Four of these hold the lower shell of a robot's head under a flat deck, 400 a year in all.

Measured from the head's nod axis, the inside of the ABS shell's floor is at 11.8 mm and the underside of the ABS deck at 45 mm. The spacers stand at x = ±58, y = ±62, square to both. At the same four places an M4 cap screw with a 7 mm head goes up through the deck and holds the upper shell. It is fitted and tightened from below, through an 8 mm hole in the shell's floor, after the spacers are in.

The load is small: the lower shell's own weight, and a visitor who pulls at the chin with 50 N. Dry indoor use, out of sight.

The screw has to pass where the spacer stands, so the spacer is a tube. An 8 mm bore right through lets the 7 mm head and its key up to the deck, and the head seats there, not on the spacer.

The length is the gap itself: 45 - 11.8 = 33.2 mm.

ABS rod bonds to the ABS shell and deck with solvent cement, so no further screws show under the chin. At 20 mm outside, less the 0.5 mm chamfers, each end has about 233 mm² of bond. If one spacer took all of the 50 N, that would be 0.2 MPa.

It is sawn from rod, faced and drilled. Both ends are alike, so it can't be fitted the wrong way round.

The part in build123d (millimetres):

```python
"""Head spacer. The origin is in the middle of its lower end, on the shell's floor, 11.8 mm above the nod axis; z points up to the deck."""

import math
from build123d import *

POST_D = 20
HEAD_MID = 72
HEAD_FLAT = 2.8
HEAD_CAP = [(38, 0, 0, 11), (45, 5, 2, 18), (51.5, 14, 6, 27), (57, 28, 13, 38), (60.5, 46, 23, 51), (63, 68, 36, 66)]
BRACKET_TOP = 45
DRIVER_WAY = 8
LOW, HIGH = (Align.CENTER, Align.CENTER, Align.MIN), (Align.CENTER, Align.CENTER, Align.MAX)
SIDES = (-1, 1)


def tan(a):
    return math.tan(math.radians(a))


def at(spot, way=(0, 0, 1), x=None):
    """A place whose z points along way."""
    return Location(Plane(origin=spot, z_dir=way, x_dir=x or ((0, 1, 0) if abs(way[0]) > 0.5 else (1, 0, 0))))


def holes(place, spots, d, depth, tip=False):
    """Holes from the plane of place, down its z; tip leaves a drill's point."""
    with Locations(place), Locations(*spots):
        Cylinder(d / 2, depth, align=HIGH, mode=Mode.SUBTRACT)
    if tip:
        with Locations(place * Pos(0, 0, -depth)), Locations(*spots):
            Cone(0, d / 2, d / 2 / tan(59), align=HIGH, mode=Mode.SUBTRACT)


HEAD_FLOOR, HEAD_ROOF = (HEAD_MID + way * HEAD_CAP[-1][0] for way in SIDES)
length = BRACKET_TOP - HEAD_FLOOR - HEAD_FLAT
bore = DRIVER_WAY
depth = BRACKET_TOP
d = POST_D

with BuildPart() as part:
    Cylinder(d / 2, length, align=LOW)
    chamfer(part.edges().filter_by(GeomType.CIRCLE), 0.5)
    holes(at((0, 0, 0), (0, 0, -1)), [(0, 0)], bore, depth, tip=depth < length)

result = part.part
```
